Please design the lower bearing carrier of a helicopter gearbox; we need 40 a year. The datum is the mast axis, x forward, with z = 0 at the face the posts stand on.

- Bearings, all 5 wide and entering from above: 24 outside at (0, 0), 19 at (56.9, ±36.3), 16 at (−67.5, 0).
- Six posts at (−52, ±36), (5, ±63) and (102, ±36), with spigots 6 across and 2.7 long, held by M4 screws from below.
- Two frame plates, inner faces at y = ±27, which rise beside this part only behind x = −62 and ahead of 112. Their M3 screws enter sideways at x = −80, −69, 118 and 127, z = −3.
- Belt rollers on M3 screws at (−74.5, ±18.4), and a sensor on M3 at (−63.5, 22).

A gear 111 across turns about the mast from z = 1.5 up. A pulley flange 28 across turns under (−67.5, 0), with its top at z = −7.5. Each 19 mm bearing shares up to 1,000 N with one above. Keep it light.

The gear above and the flange below leave 9 mm, and the bearings are 5 wide. A 6 mm plate holds each bearing on a 1 mm lip. The lip's opening is 2.6 smaller than the bearing, so it touches only the outer ring. Even if one seat took all 1,000 N, its pressure would be 1,000 / (19 × 5) = 11 MPa.

I choose 7075-T6. The laser cuts the outline and the lightening windows, whose corners have a 4.5 radius. The mill then bores the bearing seats and the 3 deep spigot recesses in one set-up, because the gear centres depend on both. The seats are 0.01 under the bearings' size, for a press fit.

The edge narrows to ±27 at both ends, where it meets the frame plates, and widens between them to reach the outer posts. The four inner corners, at x = −60.5 and 109.5, have radii of only 1, which keeps them over 0.6 clear of the plates. Radii of 3.2 would reach to −63.1 and 112.4, and so run into the plates by 0.2 mm at the back and 0.02 in front. An M3 thread in the 6 mm edge keeps 1.5 mm of metal above and below. These side threads are 7.5 deep and made in a jig.

The part in CadQuery (millimetres):

```python
"""Lower deck. Here z = 0 is its underside; the face the posts stand on, the brief's z = 0, lies at z = 6."""

import math
import cadquery as cq

LEAD_IN = 0.4
SEAT_GRIP = 0.01
PITCH = {2: 0.4, 2.5: 0.45, 3: 0.5, 4: 0.7, 5: 0.8, 6: 1}
CLEAR = {2: 2.4, 2.5: 2.9, 3: 3.4, 4: 4.5, 5: 5.5, 6: 6.6}
FRAME_IN = 27
DECK = 6
MODULE = 1.5
GEAR_TEETH = 72
PINION_TEETH = 18
MESH = MODULE * (GEAR_TEETH + PINION_TEETH) / 2
COUNTER_ANGLE = 32.5
COUNTER_X, COUNTER_Y = MESH * math.cos(math.radians(COUNTER_ANGLE)), MESH * math.sin(math.radians(COUNTER_ANGLE))
DRIVE_TEETH = 26
TAIL_BELT_BACK = 1.2
ROLLER_X = -74.5
ROLLER_GAP = 0.2
SENSOR_X = -63.5
SENSOR_Y = 22
DECK_POSTS = [(x, s * y) for x, y in ((-52, 36), (5, 63), (102, 36)) for s in (-1, 1)]
DECK_SPIGOT = (6, 3)
DECK_SCREW_X = (-80, -69, 118, 127)


def both_flanks(*half):
    """The corners of an outline that is symmetric about its first axis."""
    return [*half, *[(c[0], -c[1], *c[2:]) for c in half[::-1]]]


def window(*corners):
    """A cutter for an opening through the deck, with rounded corners."""
    return cq.Workplane("XY").polyline(corners).close().extrude(DECK).edges("|Z").fillet(4.5)


def pulley_r(teeth, pitch):
    """The tip radius of an HTD pulley."""
    return teeth * pitch / (2 * math.pi) - {5: 0.57, 3: 0.38}[pitch]


COUNTERS = [(COUNTER_X, s * COUNTER_Y) for s in (-1, 1)]


def bearing_seats(body, spots, outside, width):
    """Seats for ball bearings in a deck, with a lip that touches the outer ring only."""
    seat = outside - SEAT_GRIP
    return (
        body.faces(">Z").workplane(origin=(0, 0, DECK))
        .pushPoints(spots)
        .cboreHole(outside - 2.6, seat, width)
        .faces(">Z").edges("%CIRCLE")
        .filter(lambda e: abs(e.radius() - seat / 2) < 1e-3)
        .chamfer(LEAD_IN)
    )


ROLLER_Y = pulley_r(DRIVE_TEETH, 3) + TAIL_BELT_BACK + ROLLER_GAP + 5

# The inner corners' radii of 1 keep clear of the frame plates
corners = both_flanks((-85, FRAME_IN, 2), (-60.5, FRAME_IN, 1), (-57.5, 42, 5), (-40, 42, 20), (5, 73, 10), (56, 51, 20), (108, 42, 5), (109.5, FRAME_IN, 1), (132, FRAME_IN, 2))
deck = cq.Workplane("XY").polyline([(x, y) for x, y, _ in corners]).close().extrude(DECK)
for x, y, radius in corners:
    deck = deck.edges(cq.selectors.NearestToPointSelector((x, y, DECK / 2))).fillet(radius)

for s in (-1, 1):
    deck = deck.cut(window((-40, s * 8), (-20, s * 8), (-2, s * 22), (-2, s * 55), (-40, s * 29)))
    deck = deck.cut(window((9, s * 21), (20, s * 15), (41, s * 29), (41, s * 46), (9, s * 57)))
deck = deck.cut(window(*both_flanks((24, 6), (60, 19), (76, 36), (90, 35), (122, 10))))

deck = bearing_seats(deck, [(0, 0)], 24, 5)
deck = bearing_seats(deck, COUNTERS, 19, 5)
deck = bearing_seats(deck, [(-MESH, 0)], 16, 5)

# Recesses for the posts' spigots, cut in one set-up with the bearing seats
deck = (
    deck.faces(">Z").workplane(origin=(0, 0, DECK))
    .pushPoints(DECK_POSTS)
    .cboreHole(CLEAR[4], *DECK_SPIGOT)
)

# Tapped holes; a blind one is drilled two pitches deeper than its thread
deck = (
    deck.faces(">Z").workplane(origin=(0, 0, DECK))
    .pushPoints([(ROLLER_X, -ROLLER_Y), (ROLLER_X, ROLLER_Y), (SENSOR_X, SENSOR_Y)])
    .hole(3)
)
screws = [(x, 0) for x in DECK_SCREW_X]
frame_taps = (
    cq.Workplane("XZ", origin=(0, FRAME_IN, DECK / 2))
    .pushPoints(screws).circle(3 / 2).extrude(7.5)
    .pushPoints(screws).circle((3 - PITCH[3]) / 2).extrude(7.5 + 2 * PITCH[3])
)
deck = deck.cut(frame_taps).cut(frame_taps.mirror("XZ"))

result = deck
```
